A wire bonder senses touchdown when its tool rocker tips. An inductive distance probe watches the top of the rocker, but the frame there is glass-epoxy laminate, which the probe can't see. Provide something that it can.

- Datum: the probe's axis, where it meets the frame's front edge. That edge is upright, flat and 3 mm wide.
- Probe: 4 mm diameter, screwed in or out to a rest gap of 0.3 mm; range 1.2 mm.
- A 3 mm stop screw touches the same edge, centred 7 mm above the datum.
- A fixed wall stands 2.5 mm in front of the edge. The space is 24 mm wide.
- Strong magnets of the force drive end 10 mm below the datum.
- Motion: 0.1 mm at the tool moves this place 0.11 mm away from the probe.
- The tool's lightest force is 15 cN, so added weight and magnetic pull count.
- Surroundings: warm, dry air above a heated stage.
- Yearly need: 60.

The probe needs metal in front of its whole face, and the frame's edge is both laminate and narrower than the probe. A small flat plate on that edge is enough.

- **8 × 8 mm.** This covers the 4 mm probe with 2 mm to spare all round, so a small offset in mounting doesn't matter. The top edge lies 4 mm above the probe's axis, 1.5 mm clear of the stop screw, which must keep touching the frame itself.
- **0.5 mm thick.** The plate weighs about 0.09 g (32 mm³ × 2.7 mg/mm³), which the rocker doesn't notice. With the 0.3 mm gap it uses 0.8 of the 2.5 mm before the wall.
- **Aluminium 5052.** It conducts, so an inductive probe sees it, but from less far than steel, for which such ranges are usually given: roughly 0.4 of the 1.2 mm, or 0.5 mm. The gap of 0.3 mm, and of 0.41 mm once the tool has moved 0.1 mm, lies within that, but with little to spare, so the probe must be calibrated on this plate. Steel would be drawn by the magnets just below and add a false force to the tool.

It is laser-cut from sheet, with 1 mm corner radii. It has no holes: it carries no load, so it can be glued to the edge.

The part in FreeCAD (millimetres):

```python
"""Probe target. The origin is the datum on the frame's edge; z points toward the probe, and y is up."""

import FreeCAD as App
import Part
from FreeCAD import Vector

TARGET_W = 8
TARGET_T = 0.5
CORNER_R = 1

target = Part.makeBox(TARGET_W, TARGET_W, TARGET_T, Vector(-TARGET_W / 2, -TARGET_W / 2, 0))
upright = [e for e in target.Edges if abs(e.BoundBox.ZLength - TARGET_T) < 0.01]
target = target.makeFillet(CORNER_R, upright)

result = target
Part.show(result)
```
